A flat cushion is needed under the whole foot in a leg brace that is worn inside a shoe; five a year.

Below it lies a flexible carbon sole plate. That plate is 66 mm wide at the heel and 86 mm at the ball, and ends 229 mm ahead of the ankle axis. Above it comes a thin film with force sensors, of the same outline, which needs an even, soft bed.

The heel stands in a metal cup, 71 mm wide inside, whose back is a half circle centred 17 mm behind the ankle. From 18 mm ahead of the ankle the cup's walls spread towards the ball, whose centre is 165 mm ahead. The shoe leaves about 96 mm of width at the ball and 245 mm of length ahead of the ankle. Plate, cushion and film may raise the foot by 6 mm at most. The cushion carries the wearer's full weight at each step.

The height allowance sets the thickness. I give the cushion 3 mm, which leaves the other half for plate and film. It is soft foam of one thickness, so the sensors above read the foot and not steps in their bed.

The outline is drawn between two limits. It is 70 mm wide at the heel, 0.5 mm inside the cup on each side, so it drops in without curling up. It is also 2 mm larger all round than the carbon plate, so the foot never meets the plate's hard edge.

From the heel the sides run straight to 18 mm ahead of the ankle, then spread with the cup to 90 mm at the ball and close in a round toe, 231 mm ahead of the ankle. That is inside the shoe in both directions.

It is cut flat from sheet by laser. There are no holes or steps, so a new size is only a new outline.

The part in FreeCAD (millimetres):

```python
"""Liner."""

import math
import FreeCAD as App
import Part
from FreeCAD import Vector

FOOT_W = 76
FOOT_WALL = 2.5
HEEL_X = -17
HEEL_CUP_TOP = 18
BALL_X, BALL_R, TOE_X, TOE_R = 165, 48, 198, 36
LINER_INSET = FOOT_WALL + 0.5
LINER_T = 3


def polar(x, r, angle):
    """The point at an angle on a circle centred at (x, 0)."""
    return Vector(x + r * math.cos(angle), r * math.sin(angle), 0)


def foot_outline(inset):
    """The sole of the foot: even at the heel, and wider from there to the ball."""
    r = FOOT_W / 2 - inset
    ball_r = BALL_R - inset
    toe_r = TOE_R - inset

    # Directions of the normals to the straight sides behind and ahead of the ball
    back = math.acos((r - ball_r) / (BALL_X - HEEL_CUP_TOP))
    front = math.acos((ball_r - toe_r) / (TOE_X - BALL_X))
    middle = (back + front) / 2

    # Where the even heel meets the widening sides
    bend_x = HEEL_CUP_TOP - r * math.tan((back - math.pi / 2) / 2)

    heel_low, heel_high = Vector(HEEL_X, -r, 0), Vector(HEEL_X, r, 0)
    bend_low, bend_high = Vector(bend_x, -r, 0), Vector(bend_x, r, 0)
    back_low, back_high = polar(BALL_X, ball_r, -back), polar(BALL_X, ball_r, back)
    front_low, front_high = polar(BALL_X, ball_r, -front), polar(BALL_X, ball_r, front)
    toe_low, toe_high = polar(TOE_X, toe_r, -front), polar(TOE_X, toe_r, front)

    curves = [
        Part.LineSegment(heel_low, bend_low),
        Part.LineSegment(bend_low, back_low),
        Part.Arc(back_low, polar(BALL_X, ball_r, -middle), front_low),
        Part.LineSegment(front_low, toe_low),
        Part.Arc(toe_low, polar(TOE_X, toe_r, 0), toe_high),
        Part.LineSegment(toe_high, front_high),
        Part.Arc(front_high, polar(BALL_X, ball_r, middle), back_high),
        Part.LineSegment(back_high, bend_high),
        Part.LineSegment(bend_high, heel_high),
        Part.Arc(heel_high, Vector(HEEL_X - r, 0, 0), heel_low),
    ]
    return Part.Face(Part.Wire([c.toShape() for c in curves]))


liner = foot_outline(LINER_INSET).extrude(Vector(0, 0, LINER_T))

result = liner
Part.show(result)
```
